A thumb lever on a grip works a small oxygen valve some way off, and this part connects the two. Distances across are from the machine's middle plane.

- Valve lever: from 30.8 to 33.3 mm, with a 3.25 mm hole.
- Thumb lever: from 24 to 33.4 mm, with a 3.3 mm hole.
- The holes are parallel and 129.5 mm apart. Both levers swing, the valve's by 45 degrees, so the part must pivot in each.
- It must pass outside both levers, and be fitted and removed from that side.
- Force: up to about 35 N, push or pull.
- It must not work loose.
- Exposed to dust and damp. 1,500 are needed a year.

With two parallel holes and 35 N between them, a bent wire is enough. I use 3 mm drawn C45, zinc-plated, with both ends turned the same way so that it goes in from outside.

The long run lies 37 mm from the middle plane, about 2 mm clear of the levers. The legs are 10.9 and 17.7 mm long, because the levers differ in thickness. Each ends in 4.5 mm of M3 thread for a lock nut behind its lever. The thread starts past the lever, so the plain wire does the pivoting.

As a strut 129.5 mm long the wire buckles at about 480 N. The run stands 8.3 mm outside the middle of the thumb lever. That offset bends the wire with 290 N mm, or 110 MPa, well within drawn C45. Both bends have a 3.5 mm centre-line radius.

CAD program (CadQuery, mm):

```python
"""Valve link."""

import math
import cadquery as cq


def sin(angle):
    return math.sin(math.radians(angle))


def cos(angle):
    return math.cos(math.radians(angle))


def polar(r, angle, centre=(0, 0)):
    return (centre[0] + r * cos(angle), centre[1] + r * sin(angle))


ROD_D = 3
THUMB_AT, THUMB_W = (237, -32), 24

HUB = (153, 77)
LEVER_W = 30.8
LEVER_T = 2.5
LINK_BEND, LINK_THREAD_L = 3.5, 4.5
LINK_W = LEVER_W + LEVER_T + LINK_BEND + 0.2
LINK_ENDS = (polar(15, 240, HUB), polar(19, 210, THUMB_AT))
LINK_SPAN = math.dist(*LINK_ENDS)
LINK_NUTS = (LEVER_W - 0.2, THUMB_W - 0.2)

path = (
    cq.Workplane("XZ")
    .moveTo(0, LINK_NUTS[0] - LINK_THREAD_L)
    .lineTo(0, LINK_W - LINK_BEND)
    .tangentArcPoint((LINK_BEND, LINK_BEND))
    .lineTo(LINK_SPAN - LINK_BEND, LINK_W)
    .tangentArcPoint((LINK_BEND, -LINK_BEND))
    .lineTo(LINK_SPAN, LINK_NUTS[1] - LINK_THREAD_L)
)

link = (
    cq.Workplane("XY", origin=(0, 0, LINK_NUTS[0] - LINK_THREAD_L))
    .circle(ROD_D / 2)
    .sweep(path)
)

result = link
```
